- The front end of a rod lock is bolted to this part; it stops the lifting arms of a patient lift from rocking.
- Datum: the axis of a steel cross tube, 28 mm in diameter, that joins the two arm levers and carries the part at mid-length.
- The lock's eye is parallel to that tube, 31 mm from it. It takes an M8 bolt.
- The lock's fork has a gap of 8.6 mm and a slot 13 mm deep beyond the eye. It reaches 11 mm from the eye toward the tube.
- Load: 3940 N, almost square to the line from eye to tube; no yield at 1.5 times that.
- Wet rooms, daily washing.
- One per lift, 2,000 a year.

The load comes nearly square to the part, so it works as a short cantilever and its foot matters most. It is laser-cut from 8 mm S355 plate, tumbled, welded and powder-coated.

The foot is a saddle, cut to the tube's 28 mm. Over a width of 22 a flat foot would touch only at the middle and gape by more than 5 mm at its ends, where the bending is taken. The saddle lies on the tube all the way.

Taken at the ends of the saddle, 22 mm from the eye, the stress is 3890 x 22 / 645 = 133 MPa, or 199 at the proof load.

The eye has a radius of 11 and an 8.4 mm hole, and clears the slot's floor by 2 mm. Between eye and tube there are 17 mm, of which the fork needs 11. In its gap, the plate has 0.3 mm on each side.

The part in CadQuery (millimetres):

```python
"""Tie lug. The origin is the eye's centre, on one face of the plate; the tube's axis, the datum, lies at y = -31."""

import cadquery as cq

LOCK_TIE_D = 28
PIVOT_HOLE = 8.4
LUG_T, LUG_R, LUG_DROP = 8, 10, 31


def lug(width, reach, thickness, saddle=0):
    """An eye for an M8 bolt, whose foot lies at -y: flat, or a saddle on a tube that is centred there."""
    foot = reach - saddle / 4
    body = (
        cq.Workplane("XY")
        .moveTo(-width / 2, -foot)
        .lineTo(width / 2, -foot)
        .lineTo(width / 2, 0)
        .threePointArc((0, width / 2), (-width / 2, 0))
        .close()
        .moveTo(0, 0)
        .circle(PIVOT_HOLE / 2)
        .extrude(thickness)
    )
    if saddle:
        tube = cq.Workplane("XY").center(0, -reach).circle(saddle / 2).extrude(thickness)
        body = body.cut(tube)
    return body


result = lug(2 * LUG_R + 2, LUG_DROP, LUG_T, LOCK_TIE_D)
```
